- Bottom plate of the carriage that moves a reach truck's mast in and out. It keeps the two side cheeks square and carries a junction box.
- Datum: the rear face of the carriage's cross plate, the centreline and the floor.
- Cheeks: inner faces 424 mm to either side. They run 210 mm back from the datum, with lower edges 120 mm above the floor.
- The cross plate's lower edge is 130 mm above the floor.
- Guide rollers, 115 mm behind the datum, push a cheek sideways with about 3 kN.
- Junction box: two M5 screws through 4 mm ears, 95 mm behind the datum, 182 and 318 mm right of the centreline.
- Rubber buffers meet the cheeks' rear ends, which must stay free.
- Yearly need: 30.

Side thrust tries to fold the cheeks about the cross plate. A flat plate welded into the corner resists this in its own plane, where it is stiffest, so no ribs are needed.

It is S355, 848 mm wide, 185 mm deep and 8 mm thick. The roller's push gives 3 kN × 115 mm = 345 N·m. Over a section 185 mm deep and 8 mm thick that is 345,000 / 45,600 = 8 MPa. The thickness is therefore set by welding and by the M5 threads, which get 8 mm of metal, while an M5 x 10 screw enters 6 mm.

The plate reaches past the rollers and stops 25 mm short of the cheeks' rear ends, so the buffers meet the cheeks alone.

It is laser cut and tapped, and painted once the carriage is welded; its outline is a plain rectangle.

The part in CadQuery (millimetres):

```python
"""Reach floor. X runs forward from the truck's rear axle, so the cross plate's rear face is at x = 1505; Y runs to the left; z = 0 is the plate's underside, 130 above the floor."""

import cadquery as cq

WELL = 510  # half the width of the well between the legs
RAIL_STEP = 66  # from the back of a channel to the plate whose rollers run in it
CHEEK_T, CHEEK_X = 20, (1295, 1965)
CHEEK_Y = WELL - RAIL_STEP  # outer face
FOOT_X = 1520
CROSS_T = 15
MAST_BOX = (1410, -250)  # junction box on the reach carriage
BOX_SCREWS = (-68, 68)

CHEEK_IN = CHEEK_Y - CHEEK_T
REACH_FLOOR_T = 8

rear, front = CHEEK_X[0] + 25, FOOT_X - CROSS_T

plate = (
    cq.Workplane("XY")
    .moveTo((rear + front) / 2, 0)
    .rect(front - rear, 2 * CHEEK_IN)
    .pushPoints([(MAST_BOX[0], MAST_BOX[1] + y) for y in BOX_SCREWS])
    .circle(5 / 2)
    .extrude(REACH_FLOOR_T)
)

result = plate
```
